A hand lever charges a breaker's spring when the motor has no supply. Two equal side pieces, 22 mm apart, carry it on the camshaft. Places are (rearward, up) from the shaft's axis, lever down.

- Bearing bushes: 28 mm seat, at the axis.
- Handle socket: a steel tube 22 x 26 mm between the pieces, from −144 to −88 mm, centred 17 mm up.
- Driving pawl: 10 mm pin at (−74, −4). The pawl is 10 mm thick and sits 0.5 mm from one of the side pieces. Its spring hooks on a 4 mm post at (−66, −43).
- A fixed 8 mm pin at (−104, −15) must limit the stroke to 13°.
- The breaker's faceplate stands 148 mm ahead of the axis.

The front of the lever rises from this position and is pushed down to charge. A hand puts 220 N on the handle 660 mm from the axis. Dry indoor use; 800 pieces a year.

All the loads lie in the plane of the piece, so a flat plate is enough. Both are laser cut from 3 mm S235 to one outline and later welded to the socket tube, whose sides they overlap. Zinc plating follows.

At the pawl's pin the hand's moment is 220 × 586 = 129 N m. The pawl's middle lies 7 mm from the middle of the nearer plate and 18 mm from that of the other, so the nearer one takes 18/25 = 72% of the load. It is 77 mm deep there and carries its 93 N m at about 33 MPa; across the slot for the fixed pin it is about 46 MPa. The pawl pushes with about 2.5 kN, of which 1.8 kN makes 60 MPa in the nearer plate's 10 mm hole. S235 yields at 235 MPa.

The lower front corner is set back by 8 mm. With a straight front edge, it would swing out to 151 mm at the top of the stroke and strike the faceplate at 148.

A curved slot, 9 mm wide, runs round the fixed 8 mm pin, and its ends stop the lever after 13°. Two more 4 mm holes near the front take pins that tie the pair together. The pin holes are reamed and the bush seat is bored, because both must line up across the pair.

CAD program (build123d, mm):

```python
"""Lever cheek."""

from math import atan2, cos, degrees, radians, sin
from build123d import *

def polar(r, angle):
    return Vector(r * cos(radians(angle)), r * sin(radians(angle)))


def heading(v):
    return degrees(atan2(v.Y, v.X))


def swung(point, pivot, angle):
    return pivot + polar((point - pivot).length, heading(point - pivot) + angle)


O = Vector(0, 0)
RIGHT = (1, 0, 0)
REAR = (0, 1, 0)
UP = (0, 0, 1)
PLAY = 0.5  # side play of levers and links
DOWEL = {d: d - 0.02 for d in (4, 6, 8, 10)}  # reamed holes of pressed dowels
THROUGH = (-1000, 1000)  # the span of a through cut
PIVOT_D = 10
PLATE_FRONT = 25
CAM = Vector(170, 515)
SOCKET_Z = 532
LEVER_T = 3
LEVER_STROKE = 13
LEVER_PINS = [Vector(34, 507), Vector(41, 468)]
LEVER_STOP = CAM + polar(105, 188)
PAWL, PAWL_TAIL = CAM + polar(74, 183), polar(16, 215)
LEVER_BUSH_D = 28
RETURN_SPRING = (1, 8, 18, 32, 40)
POST_NECK = 2.8
LEVER_FOOT = -54
LEVER_HEEL = -60
LEVER_BACK = (24, -20)


def hook_eye(spring):
    return (POST_NECK + spring[0]) / 2


def hooked(x, pin, angle, spring=RETURN_SPRING):
    """A return spring: its plane, the pin that it pulls and its anchor pin."""
    return x, pin, pin + polar(spring[4] - 2 * hook_eye(spring), angle)


HAND_PAWL_SPRING = hooked(29.5, PAWL + PAWL_TAIL, 305)


def outline(*corners):
    """A polygon; a third number at a corner is its radius."""
    corners = [(*c, 0)[:3] for c in corners]
    if sum(a[0] * b[1] - a[1] * b[0] for a, b in zip(corners, corners[1:] + corners[:1])) < 0:
        corners.reverse()
    with BuildSketch() as sketch:
        Polygon(*[c[:2] for c in corners], align=None)
        for u, v, r in corners:
            if r:
                fillet(sketch.vertices().sort_by_distance((u, v, 0))[0], r)
    return sketch.sketch


def circles(d, *places):
    with BuildSketch() as sketch:
        with Locations(*[Vector(p) for p in places or [O]]):
            Circle(d / 2)
    return sketch.sketch


def stop_slot(start, sweep, pin):
    """A curved slot whose ends stop a pin, and whose sides clear it."""
    short = degrees((PLAY - 0.02) / start.length) / abs(sweep)
    with BuildSketch() as sketch:
        SlotArc(Edge.make_three_point_arc(*[swung(start, O, sweep * part) for part in (short, 0.5, 1 - short)]), pin + 2 * PLAY)
    return sketch.sketch


ACROSS = {"x": (Plane.YZ, Vector(RIGHT)), "y": (Plane.XZ, Vector(REAR)), "z": (Plane.XY, Vector(UP))}


def pad(axis, sketch, start, end, mode=Mode.ADD):
    plane, way = ACROSS[axis]
    extrude(sketch.moved(Pos(way * min(start, end)) * plane.location), abs(end - start), dir=way, mode=mode)


def cut(axis, sketch, start=THROUGH[0], end=THROUGH[1]):
    pad(axis, sketch, start, end, Mode.SUBTRACT)


def drill(axis, d, *places, span=THROUGH):
    cut(axis, circles(d, *places), *span)


def from_cam(*places):
    return [Vector(p) - CAM for p in places]


front, top = PLATE_FRONT + 2 - CAM.X, SOCKET_Z + 6 - CAM.Y
with BuildPart() as part:
    pad("x", outline((front, top), (front, -2), (front + 8, LEVER_FOOT, 3), (LEVER_HEEL, LEVER_FOOT, 10), (*LEVER_BACK, 15), (LEVER_BACK[0], top, 15)), 0, LEVER_T)
    drill("x", LEVER_BUSH_D)
    drill("x", PIVOT_D, PAWL - CAM)
    drill("x", DOWEL[4], *from_cam(HAND_PAWL_SPRING[2], *LEVER_PINS))
    cut("x", stop_slot(LEVER_STOP - CAM, LEVER_STROKE, 8))

result = part.part
```
